Fuses and plugs of a reception robot lie under a 190 x 92 mm opening with 24 mm corners in its flat deck, and this cover must keep a spilt drink out of it. From the opening's centre, M4 threads wait below the deck at 104 mm to each side, the figure's heels stand 84 mm ahead at the cover's height, and the deck is flat to a 220 mm radius about a point 146 mm ahead. Between cover and deck goes a 3 mm closed-cell foam ring, held at 2 mm by spacers at the screws, which pushes back with about 20 kPa; visitors see the cover, and 60 are made a year.

A cover with two screws seals only if it stays flat between them. The foam ring has about 6300 mm² and pushes back with 125 N. Over the 208 mm between screws, 4 mm of aluminium bows by roughly 0.4 mm, which still leaves more than half of the 1 mm squeeze. A 2 mm sheet is eight times as limber: it would bow by about 0.75 mm, where the foam eases off, and leave only a quarter of the squeeze, too little for foam that takes a set with time.

The lid is a flat blank, laser-cut from 5052 and painted, 226 x 110 mm. It laps the opening by 9 mm at front and rear and by 18 at the ends, where the screws need room outside the opening. It stops 29 mm short of the heels. The 42 mm corners widen the lap smoothly from 9 to 18 mm, and keep the lid on the flat of the deck. The two holes are 4.5 mm.

CAD program (FreeCAD, mm):

```python
"""Deck lid. Over the fuses and plugs of the power board; stiff enough to press its gasket all round.
Drawn from the centre of the round deck, 146 mm ahead of the opening's centre; y runs to the rear, and the underside is at z = 0."""

import FreeCAD as App
import Part
from FreeCAD import Vector

CLEAR = {3: 3.4, 4: 4.5, 5: 5.5, 6: 6.6, 8: 9}  # clearance holes
SERVICE_Y, SERVICE, SERVICE_R = 146, (190, 92), 24  # the way to fuses and plugs, behind the legs
LID_LAP = 9
LID_T = 4
LID_SCREW_X = 104


def holes(points, d):
    return [Part.makeCylinder(d / 2, LID_T + 2, Vector(x, y, -1)) for x, y in points]


LID_SCREWS = [(s * LID_SCREW_X, SERVICE_Y) for s in (1, -1)]

width = 2 * (LID_SCREW_X + LID_LAP)
depth = SERVICE[1] + 2 * LID_LAP

lid = Part.makeBox(width, depth, LID_T, Vector(-width / 2, SERVICE_Y - depth / 2, 0))
corners = [e for e in lid.Edges if abs(e.Length - LID_T) < 1e-6]
lid = lid.makeFillet(SERVICE_R + 2 * LID_LAP, corners)
lid = lid.cut(holes(LID_SCREWS, CLEAR[4]))

result = lid
Part.show(result)
```
